Where a conveyor belt turns under its end roller, it drops chips across its whole width. A narrow hopper catches them and leads them into a box. Design its front wall; the back wall is the same part. Datum is the middle of the hopper's top edge, 18 mm below the belt and 828 mm above the floor. The frame's plates stand 1310 mm apart and the hopper fills the gap. Front and back are 110 mm apart. The end walls will be bent to follow your outline, welded to it and screwed to the frame. The box below is 350 mm high and takes a spout about 100 mm wide. Loads are negligible. 240 a year.

Nothing loads this wall but chips, so 1.5 mm DC01 sheet will do, laser-cut flat without bends. It is 1308 mm wide at the top, stays so for 60 mm, then narrows to a 100 mm spout and ends 425 mm down. That leaves 403 mm above the floor, enough for the box.

The wall leaves 1 mm of play on each side. At the full 1310 mm, welded and painted sheet would have to slide into a gap of its own width, and it would jam. The end walls are bent to the same outline, and their screws draw them out to the plates.

The sloping edges drop 310 mm over 604 mm, 27 degrees. That is too shallow for sawdust, which heaps at about 36 degrees or more. Chips and dust will lie on the end walls until someone knocks them, and left alone the heap can reach the belt. A 45 degree slope would drop 604 mm and leave barely 100 mm for the box. I accept the knocking, but it cannot wait until the box is full. Nearly all the chips land on the slopes, and the heap meets the belt once a wedge 550 mm long, 106 mm high and 110 mm deep lies on each, about 6 litres in all. Look in often, and knock the chips down before they reach the upright rims. The two walls hold their shape once they are welded to the ends.

CAD program (CadQuery, mm):

```python
"""Hopper face."""

import cadquery as cq

THIN_T = 1.5
CELL = 40
CONVEYOR_Y = 635
CONVEYOR_OUT = CONVEYOR_Y + CELL / 2
HOPPER_RIM = 60
HOPPER_THROAT = 370
HOPPER_H = 425
SPOUT_W = 100
HOPPER_PLAY = 1  # on each side, so that the welded and painted hopper slides in between the frame's plates

HOPPER_WALL = [(HOPPER_PLAY, 0), (HOPPER_PLAY, -HOPPER_RIM), (CONVEYOR_OUT - SPOUT_W / 2, -HOPPER_THROAT), (CONVEYOR_OUT - SPOUT_W / 2, -HOPPER_H)]

half = [(u - CONVEYOR_OUT, v) for u, v in HOPPER_WALL]
result = (
    cq.Workplane("XY")
    .polyline(half + [(-u, v) for u, v in half[::-1]])
    .close()
    .extrude(THIN_T)
)
```
